This plate is the body of a small indoor robot with two driven wheels and a caster. 2,000 a year.

Datum: centre line, above the axle; x across, y toward the caster.

- Underneath, two motor brackets cover x = ±18 to ±56.5, y = ±21. Each takes four M3 screws, at x = ±26 and ±49, y = ±16.
- Each bracket has two 4.2 mm pegs, 1.3 mm long, at x = ±25 and ±43, y = 0.
- Casters near y = 108: four 4 mm holes on 27.6 x 23; two 4 mm holes 37.4 apart; four 3 mm holes on 11 x 11.5.
- Controller plates near y = 69: four M3 holes, 28 x 30 to 52 x 56.
- Cables pass between the motors, which are 32 mm apart.
- The top stays flat and carries 1.5 kg.
- Each wheel brings 13 N up at x = ±82, and 10 N sideways 64 mm below; each motor adds 0.4 N m of twist and 8.7 W of heat.
- Tyres start at x = ±69.

The plate has to be flat, stiff and a heat sink, with many openings and no bends. Laser-cut 5052-H32 aluminium does this without a die; black anodising protects it.

It is 114 x 146 x 3 mm, which covers the brackets and leaves 3 mm beyond the farthest caster holes. The weakest section near the axle keeps 30 mm of metal: (13 N x 71 mm + 10 N x 65.5 mm) / (30 x 3² / 6) = 35 MPa, far below the yield near 190 MPa. Acrylic this thick would craze, and hold the heat in.

The eight bracket holes are countersunk from the top to 6.3 mm, so heads lie flush. On each side, one peg gets a 4.5 mm hole and the other a slot 5 mm long, so that spacing errors don't jam them.

Four 3.4 mm slots in an X at 47 degrees follow the controller plates' proportion through the whole range. The cable window is 28.5 mm wide, inside the gap between the motors.

CAD program (CadQuery, mm):

```python
"""Deck, drawn upside down: its top is z = 0, and the brackets bear on z = 3. x and y are the brief's."""

import cadquery as cq

M3_CLEAR = 3.4
COUNTERSINK_D = 6.3
DECK_W, DECK_L, DECK_T, DECK_R = 114, 146, 3, 5
DECK_START = -21.5
SLOT_W, SMALL_HOLE, CASTER_HOLE = 3, 3, 4
END_HOLE_X, END_HOLE_Y = 11.3, -16.5
EDGE_HOLE_X, EDGE_HOLE_Y = 54, 99
WINDOW_W, WINDOW_L, WINDOW_R, WINDOW_Y = 28.5, 13.5, 2, -3.5
SHORT_SLOT_L, SHORT_SLOT_Y, LONG_SLOT_Y = 26, 14, 29.5
LONG_SLOT_L = 42  # it ends behind the motors, 5 short of the inner foot screws' line
CROSS_Y, CROSS_ANGLE, CROSS_FROM, CROSS_TO = 69.3, 47, 16.5, 41  # four slots in an X, for a board's screws
SIDE_SLOT_X = 49.3
SIDE_SLOT_L = 33.5  # centred on the X
SEAT_Y, SWIVEL_HOLES, BALL_HOLES = 108, (27.6, 23), 37.4
MINI_Y, MINI_HOLES = 108.6, (11, 11.5)
MOTOR_X = 54  # each motor's face, from the middle
FOOT_HOLE_X = (5, 28)
FOOT_HOLE_Y = 16  # each side of the axle
FOOT_PEG_X = (11, 29)
PEG_HOLE, PEG_SLOT_L = 4.5, 5  # about 0.3 of play round the powder-coated pegs


def foot_holes():
    """The eight bracket screws, on the deck."""
    return [(side * (MOTOR_X - x), way * FOOT_HOLE_Y) for side in (-1, 1) for x in FOOT_HOLE_X for way in (-1, 1)]


def rounded_plate(width, length, radius, y):
    return (
        cq.Workplane("XY", origin=(0, y, 0))
        .rect(width, length)
        .extrude(DECK_T)
        .edges("|Z")
        .fillet(radius)
    )


deck = rounded_plate(DECK_W, DECK_L, DECK_R, DECK_START + DECK_L / 2).cut(
    rounded_plate(WINDOW_W, WINDOW_L, WINDOW_R, WINDOW_Y)
)

for length, y in ((SHORT_SLOT_L, SHORT_SLOT_Y), (LONG_SLOT_L, LONG_SLOT_Y)):
    deck = deck.cut(cq.Workplane("XY", origin=(0, y, 0)).slot2D(length, SLOT_W).extrude(DECK_T))

cross = cq.Workplane("XY", origin=(0, CROSS_Y, 0))
for angle in (CROSS_ANGLE, -CROSS_ANGLE):
    deck = deck.cut(
        cross.polarArray((CROSS_FROM + CROSS_TO) / 2, angle, 360, 2)
        .slot2D(CROSS_TO - CROSS_FROM + M3_CLEAR, M3_CLEAR)
        .extrude(DECK_T)
    )
deck = deck.cut(
    cross.pushPoints([(-SIDE_SLOT_X, 0), (SIDE_SLOT_X, 0)])
    .slot2D(SIDE_SLOT_L, SLOT_W, 90)
    .extrude(DECK_T)
)

for d, y, across, along in (
    (SMALL_HOLE, END_HOLE_Y, 2 * END_HOLE_X, 0),
    (SMALL_HOLE, EDGE_HOLE_Y, 2 * EDGE_HOLE_X, 0),
    (SMALL_HOLE, MINI_Y, *MINI_HOLES),
    (CASTER_HOLE, SEAT_Y, *SWIVEL_HOLES),
    (CASTER_HOLE, SEAT_Y, BALL_HOLES, 0),
    (PEG_HOLE, 0, 2 * (MOTOR_X - FOOT_PEG_X[0]), 0),
):
    deck = deck.cut(
        cq.Workplane("XY", origin=(0, y, 0))
        .rarray(across, along or 1, 2, 2 if along else 1)
        .circle(d / 2)
        .extrude(DECK_T)
    )

deck = deck.cut(
    cq.Workplane("XY")
    .rarray(2 * (MOTOR_X - FOOT_PEG_X[1]), 1, 2, 1)
    .slot2D(PEG_SLOT_L, PEG_HOLE)
    .extrude(DECK_T)
)

# The screw heads lie flush in the top, z = 0, which carries the payload
deck = (
    deck.faces("<Z")
    .workplane(origin=(0, 0, 0))
    .pushPoints(foot_holes())
    .cskHole(M3_CLEAR, COUNTERSINK_D, 90)
)

result = deck
```
